This tube is the long member between the shoulder and elbow of a robot arm. Two end fittings are bonded into it.

Measured from the shoulder-side mouth, the fittings' shoulders lie at 0 and 398.2 mm, and are 108 mm across; the outside should run flush. Each fitting enters 22 mm: 99.95 mm in diameter for the first 4 mm, then 99.8 mm. Each carries a 3 mm wide, 10 mm long key, centred 9 mm inside the mouth, whose top stands at radius 50.9 mm. Both keys lie on one line and keep the arm's axes parallel while the adhesive cures.

The shoulder's motor bends the tube with up to 330 N m, and its brake with up to 594 N m before it slips. A 123 N payload also hangs 1179 mm beyond the shoulder-side mouth; bending of this tube may lower it by 0.5 mm at most. Wires run inside. Keep the tube under 1.8 kg. The shop cannot heat-treat aluminium.

Stiffness decides, not strength: 594 N m gives only about 18 MPa where the mouths are thinnest. In 6061-T6, 108 mm outside and 99 mm inside, the tube lowers the payload by 0.35 mm and weighs 1.55 kg. A much thicker wall would break the mass limit for stiffness that nobody asked for.

The piece is turned from drawn tube and never welded, so it keeps its temper. Each mouth is bored to 100 mm, true to the outside, which leaves 0.1 mm a side for adhesive and a close fit on the centring land. The bore runs 23 mm deep, so the fitting meets its shoulder before it touches the step. A short cone leads back to 99 mm.

A 3 mm keyway runs 16 mm in from each mouth, 2 mm past the key's end. It reaches radius 51 mm, 0.1 mm over the key. Chamfers at the mouths help the fittings in.

The model, in FreeCAD:

```python
"""Upper tube."""

import FreeCAD as App
import Part
from FreeCAD import Vector

UPPER_ARM = 612.7
EDGE = 0.3
GROOVE_PLAY = 0.1
KEY = 3
KEY_L = 10

LARGE_END = 81  # origin to the barrel's output end, and to the end of the port
LARGE_BAND = 14
MEDIUM_END = 62.5
UPPER_D = 108
UPPER_BORE = 99
LAP = 22
LAP_STEP = 0.5
LAP_KEY_IN = 9
LAP_KEY_PROUD = 0.9
LAP_KEYWAY = LAP_KEY_IN + KEY_L / 2 + 2
SHOULDER_FLARE = 30
ELBOW_FLARE = 12
CLAMP_BAND = 15
UPPER_TUBE_START = LARGE_END + LARGE_BAND + SHOULDER_FLARE
UPPER_TUBE_L = UPPER_ARM - UPPER_TUBE_START - MEDIUM_END - CLAMP_BAND - ELBOW_FLARE


def tube_profile(d, bore, length):
    lap = bore / 2 + LAP_STEP
    return [(lap, EDGE), (lap + EDGE, 0), (d / 2, 0), (d / 2, length), (lap + EDGE, length), (lap, length - EDGE),
            (lap, length - LAP - 1), (bore / 2, length - LAP - 2), (bore / 2, LAP + 2), (lap, LAP + 1)]


def lap_key_floor(bore):
    return bore / 2 + LAP_STEP + LAP_KEY_PROUD - KEY


d = UPPER_D
bore = UPPER_BORE
length = UPPER_TUBE_L

points = [Vector(r, 0, z) for r, z in tube_profile(d, bore, length)]
section = Part.Face(Part.makePolygon(points + points[:1]))
tube = section.revolve(Vector(0, 0, 0), Vector(0, 0, 1), 360)
for z in (0, length):
    keyway = Part.makeBox(lap_key_floor(bore) + KEY + GROOVE_PLAY, KEY, 2 * LAP_KEYWAY, Vector(0, -KEY / 2, z - LAP_KEYWAY))
    tube = tube.cut(keyway)

result = tube
Part.show(result)
```
